- Job: spread the load of a controller's post into the thin deck of a steel housing.
- Datum: the post's axis. The deck is 1.5 mm thick, and this piece lies against its underside.
- The left wall's inner face is 20.5 mm to the left. The deck bends down 22 mm behind. Forward and to the right there is free space.
- The post stands on a plate 40 mm square, with four M4 threads on a 28 mm square. Their screws come from below.
- A cable bush, 20 mm across, passes down through the middle.
- Load: 100 N backward on the controller's keys, 391 mm above the deck.
- Indoors, coated together with the housing. One per machine, 300 a year.

The push makes 100 × 0.391 = 39 N m at the deck. Over the post's foot alone, the lever is the 34 mm from its front screws to its rear edge, and that is a pair of forces of about 1150 N on 1.5 mm sheet. A plate 100 mm long brings the pair down to about 390 N.

I use 4 mm S235, laser cut and welded under the deck and to the left wall. It runs from the wall to 25 mm right of the axis, so the wall carries part of the load. It reaches 80 mm forward, because a backward push pulls the front screws upward. At the rear it ends 20 mm from the axis, 2 mm short of the deck's bend.

The middle hole is 20.3 mm, so the bush also locates the post. Four 4.5 mm holes let the M4 screws find their threads.

CAD program (CadQuery, mm):

```python
"""Wall doubler."""

import cadquery as cq

CLEARANCE = {3: 3.4, 4: 4.5, 5: 5.5, 6: 6.6, 8: 9}

BASE_W = 350
SHEET = 1.5
PANEL_PLAY = 0.3
POST_XY = (-153, 304)
GLAND_THREAD = 20
POST_PLATE_SCREWS = (28, 28)
DOUBLER_X, DOUBLER_Y, DOUBLER_T = (SHEET - BASE_W / 2 - POST_XY[0], 25), (-80, 20), 4

(x0, x1), (y0, y1) = DOUBLER_X, DOUBLER_Y

plate = (
    cq.Workplane("XY")
    .box(x1 - x0, y1 - y0, DOUBLER_T, centered=False)
    .translate((x0, y0, 0))
    .edges("|Z")
    .fillet(3)
)
plate = plate.cut(cq.Workplane("XY").circle((GLAND_THREAD + PANEL_PLAY) / 2).extrude(DOUBLER_T))
plate = plate.cut(
    cq.Workplane("XY")
    .rarray(*POST_PLATE_SCREWS, 2, 2)
    .circle(CLEARANCE[4] / 2)
    .extrude(DOUBLER_T)
)

result = plate
```
